A drill press has an aluminium pulley seated on the 1:20 cone of a steel sleeve. This part draws the pulley onto the cone and keeps it there.
- Thread on the sleeve: M16 x 1, left hand, standing 8.5 mm above the pulley's top face.
- The pulley's face is flat, with a bore of 16 mm.
- The cone, 16.5 mm in mean diameter, has to carry 4 N m. With friction of 0.15 that takes about 600 N of axial pull.
- Semi-skilled assemblers fit it with an ordinary open spanner, and it must not matter which way up they pick it up.
- It turns at up to 2,596 rpm under a closed cover, in some belt dust.
- Yearly need: 5,000.

The pull it has to keep up is small: 600 N on nearly seven turns of thread. What costs money here is drilling and threading, so I take free-cutting steel, whose chips break short. Hexagon bar brings the spanner flats with it; the blank is sawn off, faced, drilled and threaded.

The bar is 22 mm across flats, which leaves 3 mm of metal outside the thread. The end face bears on the aluminium with about 134 mm², so even ten times that pull, from a hard turn of the spanner, presses it with 6,000 / 134 = 45 N/mm², well below what would mark it.

At 7 mm high the nut leaves 1.5 mm of the sleeve's thread standing out, so all its turns carry.

Both ends are alike: the corners are chamfered and the thread's mouth is countersunk on each side. The nut starts easily and cannot go on upside down.

The part in OpenSCAD (millimetres):

```openscad
// Pulley nut. M16 x 1, left hand

$fn = 96;

PULLEY_THREAD = 16;
PULLEY_NUT_FLATS = 22;
PULLEY_NUT_H = 7;
eps = 0.01;


module hexagon(flats) {
    circle(r = flats / 2 / cos(30), $fn = 6);
}

module bore(d, depth) {
    translate([0, 0, -eps])
        cylinder(d = d, h = depth + 2 * eps);
}

// Chamfers the mouth of a hole that runs along +z.
module lead_in(d, size = 0.5) {
    translate([0, 0, -eps])
        cylinder(r1 = d / 2 + size + eps, r2 = d / 2 - size, h = 2 * size + eps);
}

module hex_body(flats, height) {
    edge = flats * 0.06;
    intersection() {
        linear_extrude(height)
            hexagon(flats);
        rotate_extrude()
            polygon([
                [0, 0],
                [flats * 0.48, 0],
                [flats * 0.58, edge],
                [flats * 0.58, height - edge],
                [flats * 0.48, height],
                [0, height]
            ]);
    }
}

module nut(d, flats, height) {
    difference() {
        hex_body(flats, height);
        bore(d, height);
    }
}


difference() {
    nut(PULLEY_THREAD, PULLEY_NUT_FLATS, PULLEY_NUT_H);
    lead_in(PULLEY_THREAD, 0.3);
    translate([0, 0, PULLEY_NUT_H])
        mirror([0, 0, 1])
            lead_in(PULLEY_THREAD, 0.3);
}
```
